Design the band between a coffee machine's body and brewing deck, which also carries the keys; 200,000 a year. Datum: rotor axis at the body's top edge; x right, y back, z up, mm.

- Deck: 133.8 wide, round in front, back edge at y 167, underside at z 28.5. Four 2.9 tapping screws come down at (±22.7, −56.1) and (±60.5, 100).
- Passing through: a 63 well on the axis, a reader beside it (x −46 to −20, y ±17.5), a tower (x ±43.1, y 54 to 141), a 20 hose passage at (50, 146), and a 17 coffee outlet at y −58.
- The body's bay reaches x 116, y −18 to 143.
- Three keys at x 93, y 31, 56, 81; their board's top at z 18.5, screws at y 43.5 and 68.5.
- Front wall, y −18: 17 hole at (x 87.5, z 15.5) for a steam nozzle; 4 peg at (99.5, 25.3) working a microswitch.
- Spills must stay off mains parts below.

Spills decide the shape. The band gets a 2 mm floor, which makes it a tray over the mains parts under the deck. The key console has no floor: its top, with the chimneys, is the only roof over what lies below it. Every opening in that floor has a kerb 3 mm high except the one for the coffee outlet. That one leaves about 0.8 mm beside the outlet, so spilt water leaves there, over the cup.

Band and key console are one moulding in flame-retardant ABS, with no seam between them to leak. Under each key a chimney rises 2.5 mm above the console, with a 7 mm bore, so water on the top runs round it.

Four posts carry the deck's screws. They are 28.5 mm tall, so they are cored from below to keep the walls even, and ribs tie them to the band. The key board hangs from two bosses. The microswitch sits on two pegs whose ends are melted over. The nozzle and peg holes face forwards and need a slide.

The model, in CadQuery:

```python
"""Collar. Collar and key console in one. The collar's floor is a tray that roofs the mains parts under it and drains round
the coffee outlet. The console is open below, and its keys sit over chimneys.
Heights count from the table: the brief's z = 0 is COLLAR_Z, 197.5, here."""

from math import radians, tan
import cadquery as cq

DRAFT = 0.6  # the walls lean by this
LEAN = tan(radians(DRAFT))
WALL = 2.5
THIN = 2
BOSS = 7
PILOT = 2.3
PILOT_DEPTH = 12
COLLAR_Z = 197.5
DECK_Z = 229
BAY_Y = -18
SIDE_X = 116
SIDE_BACK = 143
TOWER_X, TOWER_Y = 45, (52, 143)
KERB, KERB_H = 1.2, 3  # width and height of the rims round the floor's openings
COLLAR_R, DECK_R, DECK_T = 69.5, 66.9, 3
COLLAR_POSTS = [
    cq.Location((0, y, 0)) * cq.Location((0, 0, 0), (0, 0, 1), a) * cq.Location((60.5, 0, 0))
    for y, a in ((0, 248), (0, 292), (100, 180), (100, 0))
]
OUTLET_Y = -58
OUTLET_D = 17
REAR_X = 40
REAR_Y = 140
HOSE_HOLE = (50, 146)
JUG_X = 87.5
PIVOT_Z = 213
PEG_X = 12
NOZZLE_HOLE = 17
KEY_X = 93
KEY_Y = 56
KEY_PITCH = 25
KEY_BOARD_Z = 216
CONSOLE_TOP = 228.5
CHIMNEY_H = 2.5
PEG_Z = CONSOLE_TOP - WALL - 3.25
SWITCH_PEGS = [(JUG_X + PEG_X + s * 9.5 / 2, BAY_Y + 5 + 7.5) for s in (-1, 1)]
KEYS = [(KEY_X, KEY_Y + k * KEY_PITCH) for k in (-1, 0, 1)]
KEY_SCREWS = [(KEY_X, KEY_Y + s * KEY_PITCH / 2) for s in (-1, 1)]


def prism(plan, z0, z1, draft=DRAFT):
    """The plan at z0, drawn up or down to z1 and narrowing on the way."""
    solid = plan.extrude(abs(z1 - z0), taper=draft)
    if z1 < z0:
        solid = solid.mirror("XY")
    return solid.translate((0, 0, z0))


def post(d, z0, z1, at=(0, 0)):
    """A round post, d wide at z0 and narrowing towards z1."""
    height = abs(z1 - z0)
    return cq.Solid.makeCone(
        d / 2, d / 2 - height * LEAN, height, cq.Vector(*at, z0), cq.Vector(0, 0, z1 - z0)
    )


def pilot(d, mouth, floor, at):
    """A drafted hole for a tapping screw; d is its mean size."""
    return post(d + abs(mouth - floor) * LEAN, mouth, floor, at)


def boss(body, at, back, tip, d=PILOT):
    """A screw boss from the back of its wall to its tip; a tall one is cored from the back."""
    way, height = (1 if tip > back else -1), abs(tip - back)
    body = body.union(post(BOSS + 2 * height * LEAN, back, tip, at))
    if height > 16:
        body = body.cut(pilot(d, tip, tip - way * PILOT_DEPTH, at))
        return body.cut(post(4.4 + height * LEAN, back, tip - way * (PILOT_DEPTH + 1.5), at))
    return body.cut(pilot(d, tip, back + way * 1.5, at))


def head_plan(r):
    back = REAR_Y - REAR_X + r
    return (
        cq.Workplane("XY")
        .moveTo(-r, 0)
        .threePointArc((0, -r), (r, 0))
        .lineTo(r, REAR_Y)
        .tangentArcPoint((REAR_X, back), relative=False)
        .lineTo(-REAR_X, back)
        .tangentArcPoint((-r, REAR_Y), relative=False)
        .close()
    )


def rounded(width, height, r):
    return cq.Sketch().rect(width, height).vertices().fillet(r).reset()


def floor_openings(grow=0):
    """In the collar's floor: for the well with the reader and its leads, and for the tower with the hose passage."""
    (y0, y1), x = TOWER_Y, TOWER_X - 1.4
    openings = (
        cq.Sketch()
        .circle(32 + grow)
        .push([(-33, 0)])
        .face(rounded(26 + 2 * grow, 35 + 2 * grow, 3 + grow))
        .push([(0, (y0 + y1) / 2)])
        .face(rounded(2 * (x + grow), y1 - y0 - 2.8 + 2 * grow, 2 + grow))
        .push([HOSE_HOLE])
        .circle(10 + grow)
        .reset()
        .clean()
    )
    return cq.Workplane("XY").placeSketch(openings)


def console(left, e):
    right, front, back = SIDE_X + 0.2 - e, BAY_Y - 0.2 + e, SIDE_BACK + 0.2 - e
    plan = (
        cq.Sketch()
        .polygon([(left, front), (right, front), (right, back), (left, back), (left, front)])
        .vertices(">X")
        .fillet(8.2 - e)
        .reset()
    )
    return cq.Workplane("XY").placeSketch(plan)


ceiling, flange = CONSOLE_TOP - WALL, COLLAR_Z + THIN

collar = (
    prism(console(60, 0), COLLAR_Z, CONSOLE_TOP)
    .cut(prism(console(COLLAR_R, WALL), COLLAR_Z, ceiling))
    .union(prism(head_plan(COLLAR_R), COLLAR_Z, DECK_Z))
    .cut(prism(head_plan(DECK_R + 0.3), DECK_Z, flange))
    .union(prism(floor_openings(KERB), flange, flange + KERB_H, draft=0))
    .cut(prism(floor_openings(), flange + KERB_H, COLLAR_Z))
)

outlet = cq.Workplane("XY").pushPoints([(0, OUTLET_Y + 0.7)]).slot2D(OUTLET_D + 2, OUTLET_D + 1.5, 90)
collar = collar.cut(prism(outlet, COLLAR_Z, flange, draft=0))

rib = prism(cq.Workplane("XY").moveTo(5, 0).rect(5, 1.8), COLLAR_Z, DECK_Z - DECK_T - 1)
for place in COLLAR_POSTS:
    collar = collar.union(cq.Workplane(obj=rib.val().moved(place)))
    collar = boss(collar, place.toTuple()[0][:2], COLLAR_Z, DECK_Z - DECK_T)

for key in KEYS:
    collar = collar.union(post(9.6, CONSOLE_TOP, CONSOLE_TOP + CHIMNEY_H, key))
    collar = collar.cut(post(7, ceiling, CONSOLE_TOP + CHIMNEY_H, key))
for screw in KEY_SCREWS:
    collar = boss(collar, screw, CONSOLE_TOP, KEY_BOARD_Z)

# Two pegs through a microswitch, with staked heads
for peg in SWITCH_PEGS:
    collar = collar.union(post(2.3, ceiling, ceiling - 6.5, peg))
collar = collar.union(
    cq.Workplane("XY", origin=(0, 0, ceiling - 7.4)).pushPoints(SWITCH_PEGS).circle(3.6 / 2).extrude(0.9)
)

# For the steam nozzle's grommet and the jug's peg
console_holes = (
    cq.Workplane("XZ", origin=(0, BAY_Y + 3, 0))
    .pushPoints([(JUG_X, PIVOT_Z)])
    .circle(NOZZLE_HOLE / 2)
    .pushPoints([(JUG_X + PEG_X, PEG_Z)])
    .circle(5.2 / 2)
    .extrude(4)
)
collar = collar.cut(console_holes)

result = collar
```
